In a tracked carrier's centre frame, steel bars 30 mm wide and 70 mm high slide lengthwise between upright webs, three webs to each pair of bars, with the bars' centres 38.35 mm apart and 1 mm free at each side. A web stands on a 6.35 mm belly plate, which may be slotted, and carries a deck; both are 390 mm wide along the bars, and each has a 4.76 mm strip under or over the bar, which needs 0.6 mm of play above and below. Turning and braking press a bar against a web's end with about 5 kN, and no welding torch reaches the lower edge of the middle web once the belly plate is on; 1,800 webs a year, in grease and mud.

The web's height sets the bars' play, so all webs must come out equal. It adds up as 70 + 2 × 0.6 + 2 × 4.76 = 80.72 mm, and one laser-cut outline repeats it without machining. Between two bars there is 38.35 - 30 - 2 = 6.35 mm, and S355 plate of that thickness fills it. The bar's flat side bears on nearly the whole height, so much of the side load enters close to the welded edges.

The length is the full 390 mm, for the longest possible guide. Two tabs, 50 mm long, stand 4 mm out of the lower edge at 140 mm either side of the middle. They locate the web in the belly plate's slots. Being 2.35 mm short of the plate's underside, they leave a pocket for a plug weld, which is the only way to join the middle web there.

CAD program (FreeCAD, mm):

```python
"""Guide web. The belly plate's slots space the webs by their tabs, which are then plug-welded in them"""

import FreeCAD as App
import Part
from FreeCAD import Vector

T5 = 4.76
T6 = 6.35
LEFT, RIGHT = -1, 1
SIDES = (LEFT, RIGHT)
DECK_HALF = 195
BEAM_H = 70
BEAM_PLAY = 0.6
WEB_H = BEAM_H + 2 * BEAM_PLAY + 2 * T5
TAB_L, TAB_H, TAB_Y = 50, 4, 140  # on each web

web = Part.makeBox(2 * DECK_HALF, WEB_H, T6, Vector(-DECK_HALF, -WEB_H / 2, 0))
tabs = [
    Part.makeBox(TAB_L, 2 * TAB_H, T6, Vector(s * TAB_Y - TAB_L / 2, -WEB_H / 2 - TAB_H, 0))
    for s in SIDES
]
web = web.multiFuse(tabs).removeSplitter()

result = web
Part.show(result)
```
